An open steel box on top of a machine holds air valves that are set by hand now and then. It needs a lid against dust and knocks.

- Datum: the middle of the box in plan. The rim measures 435 x 300 mm outside; the walls are 2 mm thick and meet in square corners.
- Four posts inside end level with the rim. Their M6 threads are 197.5 mm from the middle lengthwise and 130 mm crosswise, and are 12 mm deep. M6 x 10 button-head screws are to hand.
- Someone may rest a hand in the middle: 100 N.
- One person lifts it off overhead, so keep it under 3 kg.
- The box isn't under pressure and needn't be tight against water.
- Quantity: 80 a year.

Rim and posts are level, so a flat sheet closes the box and no edge has to be folded. It is laser-cut from DC01 in one go, holes included.

At 2 mm thick, resting on the rim all round, it sags about 0.9 mm under 100 N in the middle. It weighs 2 kg, which one person can hold overhead. The M6 x 10 screws keep 8 mm of thread in the posts.

The outline is the rim's own, 435 x 300 mm, so nothing sticks out to catch a sleeve, and the corners are rounded by 2 mm. Four 6.6 mm holes lie over the posts. They leave 0.3 mm round each screw for posts that stand slightly out of place.

CAD program (FreeCAD, mm):

```python
"""Box lid. The middle of the box is at x = 67.5, y = 0; the lid's underside is at z = 0."""

import FreeCAD as App
import Part
from FreeCAD import Vector

CLEAR = {3: 3.4, 4: 4.5, 5: 5.5, 6: 6.6, 8: 9, 10: 11, 12: 13.5, 16: 17.5}  # screw: its clearance hole
BOX_FROM = -150
BOX_TO = 285
BOX_W = 300
BOX_T = 2
BOX_R = 2
BOX_L = BOX_TO - BOX_FROM
PILLARS = [(x, y) for x in (BOX_FROM + 20, BOX_TO - 20) for y in (20 - BOX_W / 2, BOX_W / 2 - 20)]

lid = Part.makeBox(BOX_L, BOX_W, BOX_T, Vector(BOX_FROM, -BOX_W / 2, 0))
corners = [e for e in lid.Edges if e.BoundBox.ZLength > BOX_T / 2]
lid = lid.makeFillet(BOX_R, corners)
for x, y in PILLARS:
    lid = lid.cut(Part.makeCylinder(CLEAR[6] / 2, BOX_T + 2, Vector(x, y, -1)))

result = lid
Part.show(result)
```
